Along one side of a greenhouse rail car stands a fence that keeps walkers off the machinery. Three of its posts stand outside the chassis, each on an arm. Measure outward from the chassis beam's side face and down from its top.

- The beam's face is 160 mm high, and flat but for its top and bottom corners, which are rounded to 12 mm.
- The post is 40 mm square, stands on the arm level with the beam's top, and has its centre at 225 mm.
- Someone falling against the fence brings 500 N, 1,060 mm above the beam's top, square to the fence.
- A sheet hood ends beside the outer end of some arms, on one side or the other: its end wall lies 30 mm from the arm's middle.
- 36 a year, for wet air with fertiliser in it.

The push on the post bends the arm by 500 N × 1.09 m = 545 N m, the same along its whole length. S235 tube, 60 x 60 x 4 mm, carries that, but leaves no gap beside the hood: half its width is 30 mm, and the tube may be 0.3 mm over on each side, before zinc and welding add their share. So the hood must be shortened by 2 mm at each end before either part is made, and its designer is asked for that. Its end wall then lies 32 mm from the arm's middle, which leaves 1.7 mm for zinc and welding. Until then it lies at 30 mm, and the two may foul.

It is cut to 275 mm, of which 10 mm reach over the beam's rounded corner. The outer end reaches 20 mm past the post, so the post's foot can be welded all round on a flat top.

The arm is welded to the beam and then galvanised with it. A square inner end would leave the arm's top wall off the beam's rounded corner: by 12 - √(12² - 8²) = 3 mm at the wall's underside, and by 12 mm at its top. A fillet weld wouldn't shut that. So the end is cut to the beam's outline, and the top wall reaches 10 mm further in, onto the corner. Another 2 mm would be less than 0.2 mm thick and burn away, so the weld fills that strip, flush with the beam's top. Alone, so shallow a weld wouldn't hold the wall: it must also melt the wall's thin edge into the corner, over 5 mm. There the wall is 12 - √(12² - 7²) = 2.25 mm thick, so the 35 MPa in its full 4 mm become about 62 MPa in the weld. A trial weld, sawn through, must show that it melts that deep. The outer end is open in the bath and gets a plug afterwards. The inner end is shut by the weld, so a 25 mm hole in the underside, 30 mm from the beam, lets the zinc out. That hole sets the tube's weakest section, at about 53 MPa.

CAD program (build123d, mm):

```python
"""Fence arm. x runs outward and z up; the beam's side face is at x = 675 and its top at z = 30."""

from collections import namedtuple
from build123d import *

X, Y, Z = Vector(1, 0, 0), Vector(0, 1, 0), Vector(0, 0, 1)
SIDES = (-1, 1)
Tube = namedtuple("Tube", "w h wall")


def seat(point, way, across=None):
    """The place at point whose z looks along way."""
    return Location(Plane(origin=Vector(point), z_dir=way, x_dir=across))


VENT_D = 12
WIDE_VENT_D = 25
RAIL_X, STRIP_X = -610, 730
GAUGE_X = (RAIL_X + STRIP_X) / 2
BEAM_OFF = 575  # from the middle of the track to the middle of each side beam
BEAM = Tube(80, 160, 6)
BEAM_X = [GAUGE_X + s * BEAM_OFF for s in SIDES]
OUTSIDE_X = [x + s * BEAM.w / 2 for x, s in zip(BEAM_X, SIDES)]
FENCE_X = 900
FENCE_POST, FENCE_ARM = Tube(40, 40, 5), Tube(60, 60, 4)
FENCE_ARM_X = (OUTSIDE_X[1], FENCE_X + FENCE_POST.w)
FENCE_ARM_LAP = 10  # its top wall reaches this far over the beam's rounded corner
DOWN = (Align.CENTER, Align.CENTER, Align.MAX)
CUT = Mode.SUBTRACT


def across(way, at=0):
    """The sketch plane square to an axis, with the other two axes in their order."""
    return Plane.YZ.offset(at) if way == X else Plane.XZ.offset(-at) if way == Y else Plane.XY.offset(at)


def tube(way, size, span):
    """Cold-formed tube to EN 10219 about an axis."""
    with BuildSketch(across(way, span[0])) as section:
        RectangleRounded(size.w, size.h, 2 * size.wall)
        RectangleRounded(size.w - 2 * size.wall, size.h - 2 * size.wall, size.wall, mode=CUT)
    extrude(section.sketch, amount=span[1] - span[0], dir=way)


def drill(d, seats, depth, at=Location()):
    """Holes under seats, in the piece that stands at `at`."""
    with Locations(*[at.inverse() * place for place in seats]):
        Cylinder(d / 2, depth, align=DOWN, mode=CUT)


def vent(way, size, points, d=VENT_D):
    drill(d, [seat(point, way) for point in points], 1.5 * size.wall)


with BuildPart() as arm:
    tube(X, FENCE_ARM, (FENCE_ARM_X[0] - FENCE_ARM_LAP, FENCE_ARM_X[1]))
    with BuildSketch(across(Y)):  # the beam's outline, to which the inner end is cut
        with Locations((BEAM_X[1], (FENCE_ARM.h - BEAM.h) / 2)):
            RectangleRounded(BEAM.w, BEAM.h, 2 * BEAM.wall)
    extrude(amount=FENCE_ARM.w, both=True, mode=CUT)
    vent(-Z, FENCE_ARM, [(FENCE_ARM_X[0] + 30, 0, -FENCE_ARM.h / 2)], WIDE_VENT_D)

result = arm.part
```
